Inside a robot's elbow a small servo motor drives a hollow pulley by belt, and it needs a mount that lets the belt be tensioned. Datum: the motor's shaft and front face, x away from the pulley.

The motor weighs 0.39 kg and has a 40 mm square face, a 30 mm pilot and two M3 on a 46 mm circle, at 45° and 225°. The pulley's axis lies at x −34.5 with the belt taut. Six screw heads on the pulley, 26 mm across in all, come within 1.5 mm of the motor's face plane and turn. The housing offers two lugs with M4 threads at x −31.5, y ±28.5, their faces 2 mm in front of the motor's face. The motor must move 2 mm along x. The belt pulls with up to 100 N. The room is closed and dry, and 74 mm wide at the lugs; beside the motor, a pad of the housing and fixed screw heads leave only y −25 to +21. Yearly need: 1,200.

The lugs stand 2 mm in front of the motor's face, so a flat 2 mm sheet fits between them without a bend. It is laser-cut from DC01, deburred and zinc plated.

The lugs lie beside the pulley, not the motor, so the plate runs back past the shaft and ends in two ears, 67 mm over all. Their slots give 2 mm of travel along the belt's pull.

The pulley's screw heads reach into the plate's thickness. A 30 mm round cut-out at x −35 clears them by 1.5 mm with the belt taut, and by 0.5 mm if the motor slides 1 mm toward the pulley. It breaks through the rear edge, so each ear hangs on a strip about 7.5 mm wide. About 4.9 mm remains between the cut-out and the motor's pilot hole.

The model, in build123d:

```python
"""Roll motor plate."""

import math
from collections import namedtuple
from build123d import *

ELBOW_OFFSET = 50
PLATE = 2
CLEAR = {2.5: 2.9, 3: 3.4, 4: 4.5, 5: 5.5, 6: 6.6, 8: 9}
TENSION = 2
MOTOR_FACE = {60: (50, 70, 4, 4), 40: (30, 46, 2, 3)}  # standard servo faces: pilot, bolt circle, screws, thread
Belt = namedtuple("Belt", "pitch width teeth driven driver lift")  # lift: from the motor's face to the middle of the belt
BELT = {"J1": Belt(3, 9, 66, 42, 36, 17), "J2": Belt(3, 9, 76, 36, 24, 9.8), "J3": Belt(3, 6, 86, 24, 20, 9),
        "J4": Belt(2, 4, 74, 48, 30, 8), "J5": Belt(2, 4, 150, 24, 30, 11), "J6": Belt(2, 4, 110, 30, 30, 11), "Brake": Belt(2, 4, 74, 30, 30, 6)}
J4_LUG = (28.5, 47)
MOTOR_EARS = 25.5
UP = Rot(0, 0, 0)


def spots(at, points):
    return [at * Pos(*p) for p in points]


def ring(at, pcd, count, start=0):
    return [at * Rot(0, 0, start + 360 * k / count) * Pos(pcd / 2, 0) for k in range(count)]


def pitch_radius(pitch, teeth):
    return pitch * teeth / (2 * math.pi)


def centres(stage):
    """The distance between two pulleys that makes their belt taut."""
    b = BELT[stage]
    free = b.pitch * (b.teeth - (b.driven + b.driver) / 2)
    return (free + math.sqrt(free ** 2 - 8 * pitch_radius(b.pitch, b.driven - b.driver) ** 2)) / 4


PLATE_EARS = {"J3": [(-30, -22), (-30, 22)], "J4": [(round(ELBOW_OFFSET - centres("J4") - J4_LUG[1], 1), s * J4_LUG[0]) for s in (-1, 1)],
              **dict.fromkeys(("J5", "J6", "Brake"), [(0, -MOTOR_EARS), (0, MOTOR_EARS)])}


def oblong(u0, u1, v0, v1, r):
    return [(u1 - r, v1 - r, r), (u0 + r, v1 - r, r), (u0 + r, v0 + r, r), (u1 - r, v0 + r, r)]


def wrapped(outline):
    """The face that tangents round the outline's circles enclose."""
    if len(outline) == 1:
        return Face(Wire.make_circle(outline[0][2], Plane(outline[0][:2])))
    runs = []
    for (u0, v0, r0), (u1, v1, r1) in zip(outline, outline[1:] + outline[:1]):
        way = math.atan2(v1 - v0, u1 - u0) - math.asin((r1 - r0) / math.hypot(u1 - u0, v1 - v0))
        along, out = Vector(math.cos(way), math.sin(way)), Vector(math.sin(way), -math.cos(way))
        runs.append((Vector(u0, v0) + out * r0, Vector(u1, v1) + out * r1, along))
    edges = []
    for (start, end, along), (following, _, _) in zip(runs, runs[1:] + runs[:1]):
        edges.append(Edge.make_line(start, end))
        if (following - end).length > 1e-6:
            edges.append(Edge.make_tangent_arc(end, along, following))
    return Face(Wire(edges))


def prism(outline, at, height, draft=0, edge=0):
    """The outline drawn from a place along its z, with draft, and with its far edge rounded."""
    with BuildPart() as body:
        extrude(wrapped(outline), amount=height, dir=(0, 0, 1), taper=draft)
        if edge:
            fillet(body.faces().sort_by(Axis.Z)[-1].edges(), edge)
    return at * body.part


def cut(*bodies):
    add(list(bodies), mode=Mode.SUBTRACT)


def window(u, v, width, height, r=7):
    return oblong(u - width / 2, u + width / 2, v - height / 2, v + height / 2, r)


def pierce(places, d, travel=0):
    """Holes, or slots along x, through sheet that stands on these places."""
    outline = [(-travel / 2, 0, d / 2), (travel / 2, 0, d / 2)] if travel else [(0, 0, d / 2)]
    cut(*(prism(outline, at, 5) for at in places))


def motor_holes(at, size):
    _, pcd, count, _ = MOTOR_FACE[size]
    return ring(at, pcd, count, 45)


def motor_seat(at, size):
    pierce([at], MOTOR_FACE[size][0] + 0.3)
    pierce(motor_holes(at, size), CLEAR[MOTOR_FACE[size][3]])


def motor_plate(j, m, ear):
    (u, v), _ = PLATE_EARS[j]
    with BuildPart() as plate:
        add(prism(oblong(min(u, -20.5), 20.5, -20.5, 20.5, 4.5), UP, PLATE))
        add(prism(window(u, 0, 2 * ear + TENSION, 2 * (ear - v), ear - 0.1), UP, PLATE))
        motor_seat(UP, 40)
        pierce(spots(UP, PLATE_EARS[j]), CLEAR[m], TENSION)
    return plate.part


with BuildPart() as plate:
    add(motor_plate("J4", 4, 5))
    pierce([Pos(-round(centres("J4")), 0)], 30)  # round the driven pulley's screws

result = plate.part
```
